This is the shaft of a servo motor with a peak torque of 3.8 N m. Measured from its lower end, a hub of 12 mm bore covers the first 11 mm and is held by an M5 set screw at 5.5 mm; bearings of 15 mm bore and 7 mm width sit at 14 and 85.5 mm; the magnet rotor, 17 mm bore and 44 mm long, is bonded on from 32 mm. At the top, a round encoder magnet, 6 mm across and 3 mm high and magnetised across its diameter, faces a sensor board at 102 mm, and its field must not be drawn aside. Rotor and upper bearing go on from above. We need 10,000 a year.

A magnetic steel would draw in the encoder magnet's field, so the shaft is stainless 303, which is close to non-magnetic and turns well. Torque doesn't decide the size: at the 12 mm end, 16 × 3.8 / (π × 0.012³) is 11 MPa.

Most steps locate something. The change from 12 to 15 mm at 11 mm stops the hub. A 19 mm collar from 21 to 32 mm has the lower bearing on one side and the rotor on the other. Above it the diameter only falls, from 17 to 15 to 12 mm, so rotor and upper bearing slide on from above.

A flat 1 mm deep and 10 mm long gives the set screw a square seat and keeps its burr out of the hub's bore. The magnet is glued in a 6.1 mm pocket, 2.5 mm deep. It stands 0.5 mm proud, 2.5 mm from the board.

The model, in FreeCAD:

```python
"""Motor shaft."""

import FreeCAD as App
import Part
from FreeCAD import Vector

EDGE = 0.5
Z_MOTOR = 168
Z_HUB = 146.5
Z_SHAFT = 154
HUB_L = 18.5
MOTOR_L = 80
STACK_Z = 13
SHIELD_T = 5
BALL_BORE = 15
BALL_W = 7
WAVE_H = 1.5
SHAFT_D, SHAFT_L, SHAFT_FLAT, SHAFT_COLLAR, SHAFT_STUB, ROTOR_BORE, MAGNET_D, MAGNET_H = 12, 99, 5, 19, 12, 17, 6, 3
Z_FRAME, Z_REAR = Z_MOTOR + SHIELD_T, Z_MOTOR + MOTOR_L
Z_STACK = Z_FRAME + STACK_Z
Z_BALLS = [Z_MOTOR, Z_REAR - WAVE_H - BALL_W]


def turned(outside, inside):
    """The half section between two contours of (radius, z), both listed from the bottom up."""
    points = [Vector(r, 0, z) for r, z in outside + inside[::-1]]
    return Part.Face(Part.makePolygon(points + points[:1]))


def barrel(d, z0, z1, low=EDGE, high=EDGE):
    """The contour of a cylinder with chamfered ends; negative chamfers open a bore."""
    r = d / 2
    return [(r - low, z0), *[(r, z0 + abs(low))] * bool(low), *[(r, z1 - abs(high))] * bool(high), (r - high, z1)]


SHAFT_STEPS = [z - Z_SHAFT for z in (Z_HUB + HUB_L, Z_BALLS[0] + BALL_W, Z_STACK, Z_BALLS[1], Z_BALLS[1] + BALL_W)]
SHAFT_LOW = [*barrel(SHAFT_D - 0.02, 0, SHAFT_STEPS[0], EDGE, 0), *barrel(BALL_BORE + 0.012, *SHAFT_STEPS[:2], 0.4, 0), *barrel(SHAFT_COLLAR, *SHAFT_STEPS[1:3], 0.3, 0)]
SHAFT_HIGH = [*barrel(ROTOR_BORE - 0.04, *SHAFT_STEPS[2:4], 0, 0.3), *barrel(BALL_BORE + 0.012, SHAFT_STEPS[3], SHAFT_STEPS[4] + 0.5, 0, 0.4), *barrel(SHAFT_STUB, SHAFT_STEPS[4] + 0.5, SHAFT_L, 0, EDGE)]
FLAT_L, MAGNET_SEAT = 10, SHAFT_L - MAGNET_H + 0.5

section = turned(SHAFT_LOW + SHAFT_HIGH, [(0, 0), (0, MAGNET_SEAT), *barrel(MAGNET_D + 0.1, MAGNET_SEAT, SHAFT_L, 0, 0)])
shaft = section.revolve(Vector(0, 0, 0), Vector(0, 0, 1), 360)
shaft = shaft.cut(Part.makeBox(SHAFT_D, 10, FLAT_L, Vector(-SHAFT_D / 2, SHAFT_FLAT, 0)))

result = shaft
Part.show(result)
```
